At the foot of each drone leg, an 8 mm skid tube runs through two thin plates whose inner faces stand 50 mm apart. A part between the plates must support the tube and keep it from sliding and turning, without a hole in the tube, and the skid must come out again for replacement. The ground lies 7.5 mm below the tube's axis, a hard landing loads the foot with 107 N, and 600 parts a year go into dry outdoor use on grass and gravel.

A sleeve over the full gap supports the tube between the plates and keeps them from closing in at the toe. It is 49.9 mm long, so it slips between them with 0.1 mm to spare, and it is bonded to one plate. Without the bond it would turn with the tube.

The outside is 13 mm in diameter, which keeps it 1 mm off the ground. The bore is 8.1 mm, an easy sliding fit for the skid. That leaves a wall of 2.45 mm, nearly five turns of an M3 thread.

One radial M3 hole at mid-length takes a set screw that presses on the tube. It stops both sliding and turning, and slackening it frees the skid.

The part is turned from aluminium bar and cross-drilled. Its outer end edges are chamfered 0.3 mm.

The model, in FreeCAD:

```python
"""Foot sleeve. Fills the foot and is bonded to one leg plate; its set screw keeps the skid from sliding and turning.
The skid's axis is z, with the origin at mid-length; x, along which the screw enters, points level outward from the leg."""

import FreeCAD as App
import Part
from FreeCAD import Vector

M3 = 3
LEAD_IN = 0.3
LEG_GAP = 50
SKID_D = 8
FOOT_D = 13
FOOT_LENGTH = LEG_GAP - 0.1

bottom = Vector(0, 0, -FOOT_LENGTH / 2)

sleeve = Part.makeCylinder(FOOT_D / 2, FOOT_LENGTH, bottom)
sleeve = sleeve.makeChamfer(LEAD_IN, [e for e in sleeve.Edges if isinstance(e.Curve, Part.Circle)])
sleeve = sleeve.cut(Part.makeCylinder(SKID_D / 2 + 0.05, FOOT_LENGTH, bottom))
sleeve = sleeve.cut(Part.makeCylinder(M3 / 2, FOOT_D, Vector(0, 0, 0), Vector(1, 0, 0)))

result = sleeve
Part.show(result)
```
